- The job: give a granite machine base and its granite rails M8 threads that can be used again and again. They hold rails, end stops, motor tracks, lifting handles and the customer's optics bridge.
- Datum is the stone's face. Each thread sits in a blind, core-drilled hole, 16 mm in diameter and 32 mm deep.
- Bolted parts must seat on the stone itself, so nothing may stand above its face.
- The stage's own screws are stainless steel and reach up to 15 mm below the face.
- Worst pull in use: an end stop's absorber pushes with 20 J / 12.5 mm = 1,600 N, 53 mm above the stone. The stop's foot ends 19 mm from its screws. Count the full 1,600 x 53 / 19 = 4.5 kN on one thread.
- Clean room at 20 ± 1 °C, no lubricant, no rust.
- 1,200 a year.

Granite crumbles if it is threaded, so the thread goes into a metal plug bonded into the hole with epoxy. At 1,200 a year it is a bar-turning job. 303 stainless cuts freely and needs no coating against rust. But stainless screws, tightened dry, can gall and seize in it, and a plug bonded into the stone can't simply be swapped. So 303 would miss the need for threads that can be used again and again, and the plug is turned from free-cutting brass CW614N, in which these screws don't gall. It doesn't rust either, and a screw tightened to 10 kN over 13 mm of thread shears it with 10,000 / (π x 8 x 13 x 0.75) = 41 N/mm², where brass bears about 200.

- **Diameter 15.8 mm** leaves 0.1 mm of epoxy all round in the 16 mm hole.
- **Length 30 mm** in a 32 mm hole lets the plug sit 0.5 mm under the face, with 1.5 mm for epoxy below. The screw then clamps the part against stone, not against the plug.
- **Two ring grooves**, 3 mm wide and 1 mm deep, fill with epoxy and key the plug against pulling out. They leave 2.9 mm of wall outside the thread.
- **Bond stress:** the plain lands are 22.6 mm long in all, so 4,500 / (π x 15.8 x 22.6) = 4 N/mm², without counting the grooves. A screw tightened to 10 kN loads the bond with 9 N/mm².
- **The M8 thread is 20 mm deep**, more than the screws reach. Its hole is blind, with 6 mm of metal below, so epoxy can't rise into it.

The model, in build123d:

```python
"""Top insert, of brass CW614N, in which dry stainless screws don't gall. Its upper end is at z = 0, which sits 0.5 mm under the stone's face."""

from collections import namedtuple
from build123d import *

BELOW = (Align.CENTER, Align.CENTER, Align.MAX)
HERE = Location()
TURNED_EDGE = 0.7
INSERT_D, INSERT_L, INSERT_THREAD, GLUE = {8: 16, 10: 20}, 30, 20, 0.1
KEY_AT, KEY_W, KEY_DEPTH = (-12, -22), 3, 1  # grooves that key an insert into the epoxy
Thread = namedtuple("Thread", "pitch clear bore head key")
METRIC = {3: Thread(0.5, 3.4, 6.5, 5.5, 2.5), 4: Thread(0.7, 4.5, 8, 7, 3), 5: Thread(0.8, 5.5, 10, 8.5, 4),
          6: Thread(1, 6.6, 11, 10, 5), 8: Thread(1.25, 9, 15, 13, 6), 10: Thread(1.5, 11, 18, 16, 8)}


def drill(mouths, d, depth):
    with Locations(*mouths):
        Cylinder(d / 2, depth, align=BELOW, mode=Mode.SUBTRACT)


def tap(mouths, d, depth):
    """Tapped holes, with the core hole three pitches deeper."""
    drill(mouths, d, depth)
    drill(mouths, d - METRIC[d].pitch, depth + 3 * METRIC[d].pitch)


d = 8

r = INSERT_D[d] / 2 - GLUE
with BuildPart() as part:
    Cylinder(r, INSERT_L, align=BELOW)
    chamfer(part.edges().filter_by(GeomType.CIRCLE), TURNED_EDGE)
    with BuildSketch(Plane.XZ):
        with Locations(*[(r, z) for z in KEY_AT]):
            Rectangle(2 * KEY_DEPTH, KEY_W)
    revolve(axis=Axis.Z, mode=Mode.SUBTRACT)
    tap([HERE], d, INSERT_THREAD)

result = part.part
```
